- Side member of a walking robot's thigh; two of them join the hip drive to the frame round the knee drive.
- Datum: hip axis; x backward, y up.
- Top neighbour: a 22 mm disc, either the drive's horn or its idler, with eight M2 threads on a 16 mm circle, the first 22.5 degrees from vertical. A boss or screw head up to 7.7 mm across stands out at its centre.
- Bottom neighbour: the flange of a folded web, from x -27 to 15 and y -57 to -66.7, with 2.7 mm holes at y -63.7, x -22, -11 and 11.
- Disc and flange faces lie in one plane within 0.1 mm.
- Load: peaks of 3.4 N m at the hip end and 5.2 N m at the knee end; assume one plate takes it all.
- Sixteen a year. Low mass matters, because the leg swings.

Both mating faces lie in one plane, so this can be a flat 2 mm plate of 5052-H32, laser-cut with no folds. One shape then serves both sides of both legs.

The top is a 12.5 mm radius round the horn, with an 8 mm centre hole and all eight 2.2 mm screw holes, so it fits horn or idler. Straight edges run from that round to the full 42 mm depth of the web below. The plate ends at y -67.7, 4 mm below its three lower screws.

An 18 mm wide slot, 42 mm long, takes out metal along the middle. At least 5.9 mm stays on either side. Even with 5.2 N m on one plate, the two strips, about 25 mm apart, carry some 208 N each; that is about 18 MPa of direct stress in the narrower one, so the window costs little strength.

CAD program (OpenSCAD, mm):

```openscad
// Thigh plate. Lying flat: x runs backward and y upward, from the hip's axis.

$fn = 96;
eps = 0.01;

// RX-28 horn
small_circle = 16;  // of the eight horn holes
small_thread = 2;

// RX-64 case
large_ear = 11;  // from the middle to each end hole
large_tail = 45.3;  // from the axis to the end holes

sheet = 2;  // every bracket's thickness
bend = 2;  // every bracket's inside radius
clear = 0.2;  // added to a thread's diameter
ear_thread = 2.5;
lug = 3;
pilot = 8;  // hole or slot that takes a horn's boss
horn_angles = [for (k = [0:7]) 22.5 + 45 * k];
thigh = 109;
thigh_reach = 55;
small_cheek = 12.5;
thigh_web = [-27, 15];
thigh_screw_y = -22;
corner = 3;

ears = large_tail - thigh;
root = bend + 1 - thigh_reach;
bottom = ears - lug - 1;

// A disc on the axis, whose tangents run down to the edges of the web.
module outline() {
    hull() {
        circle(r = small_cheek);
        translate([thigh_web[0], -thigh_reach])
            square([thigh_web[1] - thigh_web[0], root + thigh_reach]);
        for (x = [thigh_web[0] + corner, thigh_web[1] - corner])
            translate([x, bottom + corner]) circle(r = corner);
    }
}

module horn_holes() {
    circle(d = pilot);
    for (a = horn_angles)
        rotate(a) translate([small_circle / 2, 0]) circle(d = small_thread + clear);
}

module ear_holes() {
    for (x = [thigh_screw_y, -large_ear, large_ear])
        translate([x, ears]) circle(d = ear_thread + clear);
}

// lightening window
module window() {
    hull()
        for (y = [-48, -24])
            translate([-4, y]) circle(d = 18);
}

difference() {
    linear_extrude(sheet) outline();
    translate([0, 0, -eps]) linear_extrude(sheet + 2 * eps) {
        horn_holes();
        ear_holes();
        window();
    }
}
```
